Landings scrape the nose of a quadcopter's 1.5 mm bottom plate and the flush screw heads in it; this piece takes the wear and must come off by hand to reach the screws. Measured from the centre line and the plate's front edge, y aft, the nose has two lobes with corners at (±6, 3.3), (±9.5, 0), (±14.6, 0), (±16.3, 2.4), (±16.3, 7.3) and (±14.2, 9.8), rounded to 1.5 mm. A camera plate 4 mm thick stands on each lobe at x = ±12.75, from just behind the front edge. A flush screw with a head 3.8 mm across comes up into it from below, 3.3 mm behind that edge. The camera tilts between them, so the space above the plate near the centre line stays free. Flat ground is 2 mm below the plate's underside, and the aircraft mustn't rest on its nose. The maker needs 1,000 a year for use on stones and wet grass.

A part that comes off by hand shouldn't need screws, so it must stretch over the lobes and hook on. I mould it in TPU.

A strap 1.5 mm thick runs under the nose and covers the screw heads. That leaves 0.5 mm to flat ground, so the aircraft still stands on its feet.

At each end a boot slides over a lobe from the front. Its pocket is 0.1 mm tight at the sides and in height, and its side wall reaches 0.8 mm behind the lobe's widest corner, which stops it sliding forward. Lips 1.1 mm thick lie over the plate on both sides of the camera plate, with a slot 4.2 mm wide between them. They are bevelled at the back, where they meet the plate first. I estimate under 30 N to push it on, to be tested.

CAD program (FreeCAD, mm):

```python
"""Nose skid. A strap under the nose, z = 0 at the bottom plate's underside and y = 0 54.8 mm behind the plate's front edge; its two boots are pushed over the lobes from the front."""

import math
import FreeCAD as App
import Part
from FreeCAD import Vector

PLATE_T = 1.5
POST_X = 12.75
OUTLINE_R = 1.5
NOSE = [(6, -51.5), (9.5, -54.8), (14.6, -54.8), (16.3, -52.4), (16.3, -47.5), (14.2, -45)]
CHEEK_T = 4
SQUEEZE = 0.1  # a boot's pocket is this much lower than what it grips, and as much smaller on each side
LEAD_IN = 0.5
SKID_T, SKID_RIM, SKID_X = 1.5, 1.1, 17.5
SKID = [(6, -52.9), (9.1, -56), (15.2, -56), (SKID_X, -52.8), (SKID_X, -47.1), (15.6, -44.8), (11, -44.8), (6, -47.5)]
SKID_BOOT_X, SKID_HOOK_Y = 7, -46.7  # each boot covers a lobe of the nose on both sides of the camera plate, and hooks behind it
SKID_CHEEK_ROOM = CHEEK_T + 0.2


def both_sides(half):
    """A symmetric polygon from its left half."""
    return half + [(-x, y) for x, y in reversed(half) if x]


def rounded(points, radius):
    """A polygon with rounded corners."""
    points = [Vector(x, y, 0) for x, y in points]
    corners = []
    for before, point, after in zip(points[-1:] + points[:-1], points, points[1:] + points[:1]):
        a = (before - point).normalize()
        b = (after - point).normalize()
        half = a.getAngle(b) / 2
        reach = radius / math.tan(half)
        middle = point + (a + b).normalize() * (radius / math.sin(half) - radius)
        corners.append((point + a * reach, middle, point + b * reach))
    edges = []
    for (start, middle, end), following in zip(corners, corners[1:] + corners[:1]):
        edges.append(Part.Arc(start, middle, end).toShape())
        edges.append(Part.LineSegment(end, following[0]).toShape())
    return Part.Face(Part.Wire(edges))


(_, notch_y), (_, front_y) = NOSE[:2]
seat, depth = PLATE_T - SQUEEZE, SKID_HOOK_Y - front_y
outline = rounded(both_sides(SKID), OUTLINE_R)
strap = outline.extrude(Vector(0, 0, -SKID_T))

boot = outline.extrude(Vector(0, 0, seat + SKID_RIM)).common(
    Part.makeBox(SKID_X, 2 * depth, seat + SKID_RIM, Vector(SKID_BOOT_X, SKID_HOOK_Y - 2 * depth, 0)))
pocket = rounded(both_sides(NOSE), OUTLINE_R).makeOffset2D(-SQUEEZE)
boot = boot.cut(pocket.extrude(Vector(0, 0, seat)))
boot = boot.cut(Part.makeBox(SKID_CHEEK_ROOM, 3 * depth, SKID_RIM,
                             Vector(POST_X - SKID_CHEEK_ROOM / 2, front_y - 1.5 * depth, seat)))
boot = boot.cut(Part.makeBox(SKID_X, depth, SKID_RIM, Vector(POST_X, front_y - depth, seat)))
# room for the camera to tilt
boot = boot.cut(Part.makeBox(POST_X, depth, SKID_RIM, Vector(0, notch_y, seat)))
boot = boot.removeSplitter()

lips = [e for e in boot.Edges
        if abs(e.CenterOfMass.z - seat) < 1e-4
        and min(abs(e.CenterOfMass.y - y) for y in (notch_y, SKID_HOOK_Y)) < 1e-4]
boot = boot.makeChamfer(LEAD_IN, lips)

skid = strap.multiFuse([boot, boot.mirror(Vector(0, 0, 0), Vector(1, 0, 0))]).removeSplitter()

result = skid
Part.show(result)
```
